A small lid has to spring open by 100° when its latch is released. We need the spring that does it, fitted round the 2 mm hinge shaft. It should give at least 20 N·mm with the lid shut, to beat the lid's weight and a dragging latch, and still push a little at full opening.

Sizes are from the shaft's axis with the lid shut. The lid leaves a space 18 mm wide along the shaft. Its ceiling, 1.8 mm above the axis, reaches 9.5 mm ahead and is the face to push on. The base offers its flat rim 1.8 mm below the axis, as far as 3.7 mm ahead. Expect 20,000 openings, some at 105 °C. The yearly need is 3,000.

Both faces to push on lie 1.8 mm from the axis. A torsion coil with an outside radius of 1.8 mm therefore fits between them, and its legs run straight out along lid and base. Wire of 0.7 mm on a mean diameter of 2.9 mm gives that radius and leaves 0.1 mm round the shaft.

A lid that turns 100° needs a soft spring, so the coil uses most of the width: 20.5 turns at 0.8 mm pitch, 17.1 mm long. The rate is Ed⁴/(64DN) = 190,000 x 0.24 / (64 x 2.9 x 20.5) = 12 N·mm per radian. The legs are parallel when shut and spring 125° apart when free. That gives 26 N·mm shut and 5 N·mm open.

The half turn puts one leg below the shaft and one above. The lower is 3.5 mm long, to stay on the rim; the upper is 7 mm. The wire is stainless spring steel 301, coiled and bent in one operation.

The part in CadQuery (millimetres):

```python
"""Lid spring, drawn as loaded with the lid shut; it is wound with its legs 125 degrees apart.

Z is the shaft's axis, X points down to the base and -Y ahead.
"""

import cadquery as cq

COIL_WIRE, COIL_R, COIL_PITCH, COIL_TURNS, LEG_BASE, LEG_LID = 0.7, 1.45, 0.8, 20.5, 3.5, 7  # 26 N mm when shut

coil = cq.Wire.makeHelix(COIL_PITCH, COIL_PITCH * COIL_TURNS, COIL_R).Edges()[0]
start, end = coil.startPoint(), coil.endPoint()
leg = cq.Edge.makeLine(start - cq.Vector(0, LEG_BASE, 0), start)
lid_leg = cq.Edge.makeLine(end, end - cq.Vector(0, LEG_LID, 0))
path = cq.Wire.assembleEdges([leg, coil, lid_leg])

spring = (
    cq.Workplane("ZX", origin=leg.startPoint().toTuple())
    .circle(COIL_WIRE / 2)
    .sweep(cq.Workplane(obj=path), transition="transformed")
)

result = spring
```
